- Swivel plate between a soft pad on a bench and the holder that is turned above it. It must stand still with the pad and keep it centred.
- Datum: the pad's top face, on the axis, sizes upward.
- Pad below: 38 mm across, 12 mm thick, held to this part by adhesive film. It sinks up to 4.2 mm, when someone leans on a corner, and no hard piece may touch the bench.
- Holder above: a recess 43 mm across with its flat ceiling at 3.0 mm. A 10.3 mm bore runs on up to 9.0 mm, ending in a flat face. Above that, 20 mm across is free up to 18 mm.
- The holder must stay attached when the table is lifted, yet turn freely.
- A 4 mm hex key has to pass along the axis.
- Load: 53 N lasting, 107 N while turning. Friction about 0.3 on all faces.
- 4,000 a year, indoors.

Whichever face has less friction torque will slip, so the holder must run on a small radius. A raised ring, 0.5 mm high and 16.5 mm in mean diameter, takes 107 x 0.3 x 8.25 = 0.26 N m. The pad on the bench resists with about 0.41 N m, so it stays put.

A 10 mm stem turns in the bore. Two legs on it carry barbs that catch the bore's upper face by 0.6 mm, with 0.3 mm of end play. Each leg is a slice of a tube, with its inner corners 0.9 mm from the neutral axis, so snapping in strains them by about 3 x 0.9 x 0.6 / 6.8² = 3.5%. PA6 takes that and slides well too.

The plate is 2.5 mm thick. A lip 1.5 mm deep with a 39 mm bore centres the pad and leaves 0.5 mm round it. It stays about 6 mm off the bench at the deepest sink.

A small window under each barb lets the part be moulded without moving steel. A 5.5 mm hole passes the key.

The model, in FreeCAD:

```python
"""Pad seat. Nylon swivel plate: it stands still with the pad while the holder turns. The face on the pad is z = 0."""

import math

import FreeCAD as App
import Part
from FreeCAD import Vector

WALL = 2.5
DRAFT = 1
ROOT_R = 0.5
SHUT_OFF = 3  # degrees; the lean of a window's sides, where the mould's halves shut on each other
CATCH, LAND, RAMP = 0.6, 0.3, 0.8  # of the barbs: overlap, straight tip, width of the lead-in
LIP_D, LIP_BORE, LIP_H = 42, 39, 1.5  # the seat's ring, which centres the pad
SEAT_T, THRUST_D, THRUST_BORE, THRUST_H = WALL, 19, 14, 0.5  # the holder turns on this narrow ring
STEM_D, STEM_BORE, STEM_PLAY, KEY_HOLE = 10, 7.6, 0.3, 5.5  # a hex key reaches the screw through the stem
LEG_W, SLIT_W, BARB_H, BARB_WINDOW = 3.5, 1.2, 1.5, 1.4  # widths at the root of the legs
RECESS_H = SEAT_T + THRUST_H
BUSH_BORE = STEM_D + STEM_PLAY
BUSH_L = 6
BARB_Z = RECESS_H + BUSH_L + STEM_PLAY


def circles_at(shape, z):
    """The round edges at one height, from the axis outward."""
    circles = [e for e in shape.Edges if isinstance(e.Curve, Part.Circle) and abs(e.CenterOfMass.z - z) < 0.01]
    return sorted(circles, key=lambda e: e.Curve.Radius)


def leaning_box(length, width, height, angle):
    """A box that stands centred on z = 0, with the size given there; its sides lean inward by the angle."""
    x, y = length / 2, width / 2
    lean = height * math.tan(math.radians(angle))
    box = Part.makeWedge(-x, 0, -y, -y + lean, -x + lean, x, height, y, y - lean, x - lean)
    return box.rotated(Vector(0, 0, 0), Vector(1, 0, 0), 90)


def barb_windows():
    """The room from the underside of each barb down through the seat."""
    spread = 2 * SEAT_T * math.tan(math.radians(SHUT_OFF))
    windows = leaning_box(STEM_D + 2 * BARB_WINDOW + spread, LEG_W + spread, BARB_Z, SHUT_OFF)
    return windows.cut(Part.makeCylinder(STEM_D / 2, BARB_Z))


top = Vector(0, 0, SEAT_T)
tip = BUSH_BORE / 2 + CATCH
slope = math.tan(math.radians(DRAFT))

seat_h = SEAT_T + LIP_H
seat = Part.makeCone(LIP_D / 2 - seat_h * slope, LIP_D / 2, seat_h, Vector(0, 0, -LIP_H))
seat = seat.cut(Part.makeCone(LIP_BORE / 2 + LIP_H * slope, LIP_BORE / 2, LIP_H, Vector(0, 0, -LIP_H)))

stem = Part.makeCylinder(STEM_D / 2, BARB_Z - SEAT_T, top)

thrust = Part.makeCone(THRUST_D / 2, THRUST_D / 2 - THRUST_H, THRUST_H, top)
thrust = thrust.cut(Part.makeCone(THRUST_BORE / 2, THRUST_BORE / 2 + THRUST_H, THRUST_H, top))

# two barbs, which snap over the holder's bush
barbs = Part.makeCylinder(tip, LAND, Vector(0, 0, BARB_Z))
barbs = barbs.fuse(Part.makeCone(tip, tip - RAMP, BARB_H - LAND, Vector(0, 0, BARB_Z + LAND)))
barbs = barbs.common(Part.makeBox(LIP_D, LEG_W, BARB_Z + BARB_H, Vector(-LIP_D / 2, -LEG_W / 2, 0)))

seat = seat.multiFuse([stem, thrust, barbs]).removeSplitter()
seat = seat.cut(Part.makeCone(STEM_BORE / 2, STEM_BORE / 2 + BARB_Z * slope, BARB_Z, top)).removeSplitter()
seat = seat.makeFillet(ROOT_R, circles_at(seat, 0) + circles_at(seat, SEAT_T)[:2])

slit = leaning_box(2 * tip, SLIT_W, BARB_Z, -SHUT_OFF)
for side in (-1, 1):
    seat = seat.cut(slit.translated(Vector(0, side * (LEG_W + SLIT_W) / 2, SEAT_T)))
seat = seat.cut(Part.makeCylinder(KEY_HOLE / 2, SEAT_T))
seat = seat.cut(barb_windows())

result = seat.removeSplitter()
Part.show(result)
```
